The front of a robot's sheet shell needs a removable cover that also carries four sensors with M16 studs: two look straight ahead, and two must see the floor 200 to 300 mm ahead of the tyres, whose front lies 28.5 mm behind the cover's inner face. Heights being from the floor and widths from the centre line, M4 nuts wait at ±225 mm at 284, 322, 361 and 399 mm, and at ±90, ±135 and ±180 mm at 399 mm; the shell's side edges stand upright at ±235 mm from 409 down to 258 mm, then run back at 45° to 215 mm while spreading to ±247 mm. A bracket fills the space behind out to ±135 mm, the nuts' flanges begin at ±213 mm, and 120 covers a year must stand rain and knocks.

One sheet with a single bend closes both planes. The lower plane follows the side edges back at 45°, and that slope also aims the floor sensors: set 32 mm down it, about 235 mm above the floor, they look at a spot some 240 mm ahead of the tyres, so they need no brackets.

All four sensors sit at ±175 mm, so that their own nuts pass between the bracket and the flanges; they are fitted before the cover goes on. The forward pair is 340 mm up. Their holes are 16.5 mm; fourteen holes of 4.5 mm take the M4 screws.

The panel holds no pressure, so it is 1.5 mm of DC01, which bends well and takes powder coat. It is laser-cut and bent without a tool of its own. Its outer edges are broken by 0.3 mm, since hands meet them and paint pulls away from a sharp edge.

CAD program (CadQuery, mm):

```python
"""Front panel. Drawn with its outside towards -y, and turned half round about z to face ahead on the robot.
The origin lies on the floor, on the centre line, 473.5 mm behind the panel's inner face; z is up."""

from math import cos, radians, sin, sqrt, tan
import cadquery as cq

SIDES = (1, -1)
CLEAR = {3: 3.4, 4: 4.5, 5: 5.5, 6: 6.6, 8: 9, 10: 11, 12: 13.5, 16: 16.5}
EDGE_BREAK = 0.3  # on the cut edges that a hand meets
FRAME_TOP = 215
SKIN, SKIN_R = 1.5, 1.5
END_X, END_Y, SIDE_X, SIDE_Y = 234, 472, 297, 240
SKIRT_Z = FRAME_TOP
CHIN_Z = 258
EAVE_Z = 409
RIM_SCREW_X, RIM_SCREW_Z, LIP_SCREW_X = 225, (399, 361, 322, 284), (90, 135, 180)
SONAR_X = 175
SONAR_Z = 340
DROP_V = -32
BEND = 45  # degrees, from the face to the chin


def both_sides(points):
    return [(i * x, y) for i in SIDES for x, y in points]


FACE = cq.Plane(origin=(0, -END_Y - SKIN, 0), xDir=(1, 0, 0), normal=(0, -1, 0))
CHIN = cq.Plane(origin=(0, -END_Y - SKIN, CHIN_Z), xDir=(1, 0, 0), normal=(0, -1, -1))
FLANGE_SCREWS = [(RIM_SCREW_X, z) for z in RIM_SCREW_Z]
FRONT_LIP_SCREWS = both_sides([(x, RIM_SCREW_Z[0]) for x in LIP_SCREW_X])


def holes(plane, points, d):
    return cq.Workplane(plane).pushPoints(points).circle(d / 2).extrude(SKIN)


x, drop = END_X + SKIN, CHIN_Z - SKIRT_Z
spread = (SIDE_X - END_X) / (END_Y - SIDE_Y)
flare = x + drop * spread
setback = SKIN_R * tan(radians(BEND / 2))
bend_z = CHIN_Z + setback

# the inner top edge lies in a seam, and stays square
face = (
    cq.Workplane(FACE)
    .center(0, (bend_z + EAVE_Z) / 2)
    .rect(2 * x, EAVE_Z - bend_z)
    .extrude(SKIN)
    .edges("|Z or (<Y and >Z)")
    .chamfer(EDGE_BREAK)
)

chin_top = x + setback * sqrt(0.5) * spread
chin = (
    cq.Workplane(CHIN)
    .polyline([
        (-chin_top, -setback),
        (-flare, -drop * sqrt(2)),
        (flare, -drop * sqrt(2)),
        (chin_top, -setback),
    ])
    .close()
    .extrude(SKIN)
    .faces("|(0,1,1)")
    .edges("not >(0,-1,1)")
    .chamfer(EDGE_BREAK)
)


def on_bend(r, angle):
    """A point (y, z) on the bend, with the angle taken from the face."""
    a = radians(angle)
    return -END_Y - SKIN + SKIN_R - r * cos(a), bend_z - r * sin(a)


bend = (
    cq.Workplane("YZ")
    .moveTo(*on_bend(SKIN_R, 0))
    .threePointArc(on_bend(SKIN_R, BEND / 2), on_bend(SKIN_R, BEND))
    .lineTo(*on_bend(SKIN_R + SKIN, BEND))
    .threePointArc(on_bend(SKIN_R + SKIN, BEND / 2), on_bend(SKIN_R + SKIN, 0))
    .close()
    .extrude(x, both=True)
)

panel = (
    face.union(bend)
    .union(chin)
    .cut(holes(FACE, both_sides(FLANGE_SCREWS) + FRONT_LIP_SCREWS, CLEAR[4]))
    .cut(holes(FACE, both_sides([(SONAR_X, SONAR_Z)]), CLEAR[16]))
    .cut(holes(CHIN, both_sides([(SONAR_X, DROP_V)]), CLEAR[16]))
)

result = panel
```
